A polyurethane cover strip, 12 mm wide, is clipped into a slot in a beam. A slide passing over it lifts it in a hump, and at each end of the slide something has to press it back. Design that piece; 600 are needed a year.

Measure from the beam's bed. The clipped strip's top is at 44.3, and its barbs hold once it is pressed to within 0.3 mm of that. It comes down from the hump at about 10 degrees, and should be home 12 mm inside the slide's end. The piece sits in a groove under the slide, 14 mm wide with its roof at 55, and has the last 40 mm of the slide's length. There is an M3 thread, 5.5 deep, in the roof, 7 mm from the slide's end. The strip runs dry and mustn't be scratched or pinched.

The strip rubs here on every stroke without grease, so the piece is acetal. The outline is all in the side view; it is milled from plate lying on its side, and then the screw hole is made.

The sole lies at 44.6. That is 0.3 mm above the clipped strip: low enough to snap the barbs in, high enough not to pinch. It is flat for 10.5 mm. Behind it a ramp rises 9.9 mm over 18 mm, steeper than the strip's own slope, so it clears a strip that lies right and leads down one that stands too high. At the slide's end a 1.5 mm bevel leads in any strip that stands proud ahead.

At 13.8 wide the piece fits the groove with 0.2 mm to spare and can't turn on its single screw. The M3 head is sunk 7.2 mm into the sole, well clear of the strip, with 3.2 mm of acetal under it.

The part in OpenSCAD (millimetres):

```openscad
// Band guide. Its ramp leads the band down from its hump, and its sole clips it home.

$fn = 96;
eps = 0.01;

CLEARANCE = 3.4;
HEAD_ROOM = 6;  // counterbore
CROWN_Z = 44;
BAND_PROUD = 0.3;
BAND_TOP = CROWN_Z + BAND_PROUD;
BAND_PLAY = 0.3;  // under the guides' soles, and between barbs and lips
BAND_WAY_Z = 55;
// band guides, flush with the slide's ends
GUIDE_L = 30;
GUIDE_W = 13.8;
GUIDE_SOLE = 12;
GUIDE_Z = BAND_TOP + BAND_PLAY;
GUIDE_H = BAND_WAY_Z - GUIDE_Z;
GUIDE_NOSE = 1.5;
GUIDE_TAIL = 0.5;
GUIDE_SCREW_X = 7;
GUIDE_SINK = 7.2;

// Goes up from z = 0, head first.
module screw_hole(sink, depth) {
    translate([0, 0, -eps]) {
        cylinder(d = HEAD_ROOM, h = sink + eps);
        cylinder(d = CLEARANCE, h = depth + 2 * eps);
    }
}

// Seen from the side; the sole lies on z = 0, and the slide's end on x = 0.
module guide_outline() {
    polygon([
        [-GUIDE_L, GUIDE_H],
        [-GUIDE_L, GUIDE_H - GUIDE_TAIL],
        [-GUIDE_SOLE, 0],
        [-GUIDE_NOSE, 0],
        [0, GUIDE_NOSE],
        [0, GUIDE_H]
    ]);
}

module guide() {
    difference() {
        rotate([90, 0, 0])
            linear_extrude(height = GUIDE_W, center = true)
                guide_outline();
        translate([-GUIDE_SCREW_X, 0, 0])
            screw_hole(GUIDE_SINK, GUIDE_H);
    }
}

guide();
```
